Two of these levers, side by side, form the rocker that charges a circuit breaker's closing springs and then throws its contacts shut. Positions are from the pivot, with the springs charged; angles run from rearward to upward.
- Pivot: a fixed stud of 7.94 mm.
- Cam roller's stud: 30 mm at 68°, on the outer side, with a 5 mm tail.
- Pin that throws the toggle: 24 mm at 110°.
- Pin with the roller that pushes the springs: 48 mm at -33°. Both pins join the two levers, and have 6 mm ends.
- Room for thickness: 4.8 mm, between an indicator flag and the cam roller.
- Load: 21 N m at most for the pair while charging. They swing 46° in about 30 ms and end against an elastic pad.
- 8,000 a year, for 12,500 cycles each.

All the interfaces lie in one plane, so a flat blank does the job: 4 mm S355, blanked, drilled, and reamed at the pivot. Both sides use the same piece.

Each lever carries half of 21 N m. Across the pivot bore the section is 18 high less the 8 mm hole, with a modulus of 197 mm³, so the stress is 10,500 / 197 = 53 MPa. That leaves a wide margin for the blow at the end of the swing.

The outline follows the forces. A hub of 9 mm radius and eyes of 6.5 are joined by taut flanks, the two upper eyes in one web and the long spring arm in another. Inside corners are rounded to 4 mm, because the arm is struck at every closing.

The pins and the stud are riveted. Their holes are countersunk on both faces, so the lever has no left or right hand, and the rivet heads fill flush in the tight space beside the roller and the flag.

The part in build123d (millimetres):

```python
"""Drive lever."""

from math import acos, atan2, cos, degrees, dist, radians, sin
from build123d import *

def polar(radius, angle, about=(0, 0)):
    return (about[0] + radius * cos(radians(angle)), about[1] + radius * sin(radians(angle)))


def heading(a, b):
    return degrees(atan2(b[1] - a[1], b[0] - a[0]))


def less(a, b):
    return (a[0] - b[0], a[1] - b[1])


flare = 0.5  # depth of the countersink that a riveted end fills
drive_thickness = 4
pin_d = 8
rivet_d = 6
stud_tail = 5
lever_at = (-72, 88)
drive_hub = 9
drive_eye = 6.5
roller_at, drive_pin_at, spring_pin_at = polar(30, 68, lever_at), polar(24, 110, lever_at), polar(48, -33, lever_at)


def both(y):
    return (-y, y)


def web(*eyes):
    """The taut outline round circles (u, v, radius), given in their order round it."""
    eyes = list(eyes)
    if sum(a[0] * b[1] - a[1] * b[0] for a, b in zip(eyes, eyes[1:] + eyes[:1])) < -1e-6:
        eyes.reverse()
    pairs = list(zip(eyes, eyes[1:] + eyes[:1]))
    normals = [heading(a, b) - degrees(acos((a[2] - b[2]) / dist(a[:2], b[:2]))) for a, b in pairs]
    with BuildSketch() as shape:
        with BuildLine():
            for (a, b), here, onward in zip(pairs, normals, normals[1:] + normals[:1]):
                Line(polar(a[2], here, a), polar(b[2], here, b))
                CenterArc(b[:2], b[2], here, (onward - here) % 360)
        make_face()
    return shape.sketch


def eased(sketch, inside, outside=0.5):
    """The same outline with its inside and outside corners rounded."""
    with BuildSketch() as shape:
        add(sketch)
        for amount in (inside, -inside - outside, outside):
            offset(amount=amount)
    return shape.sketch


def rivet_holes(d, places, *faces, plane=Plane.XY):
    """Cuts holes with a countersink on each of the faces: levels on the plane's normal, of which one at 0 or less looks backward."""
    with Locations(*[Plane(plane.from_local_coords((*at, level)), z_dir=plane.z_dir * (1 if level > 0 else -1)) for at in places for level in faces]):
        CounterSinkHole(d / 2, d / 2 + flare, counter_sink_angle=90)


roller, pusher, finger = [less(p, lever_at) for p in (roller_at, drive_pin_at, spring_pin_at)]
with BuildSketch() as shape:
    add(web((0, 0, drive_hub), (*roller, drive_eye), (*pusher, drive_eye)))
    add(web((0, 0, drive_hub), (*finger, drive_eye)))
with BuildPart() as lever:
    extrude(eased(shape.sketch, 4), drive_thickness / 2, both=True)
    Hole(pin_d / 2)
    rivet_holes(rivet_d, (pusher, finger), *both(drive_thickness / 2))
    rivet_holes(stud_tail, [roller], *both(drive_thickness / 2))

result = lever.part
```
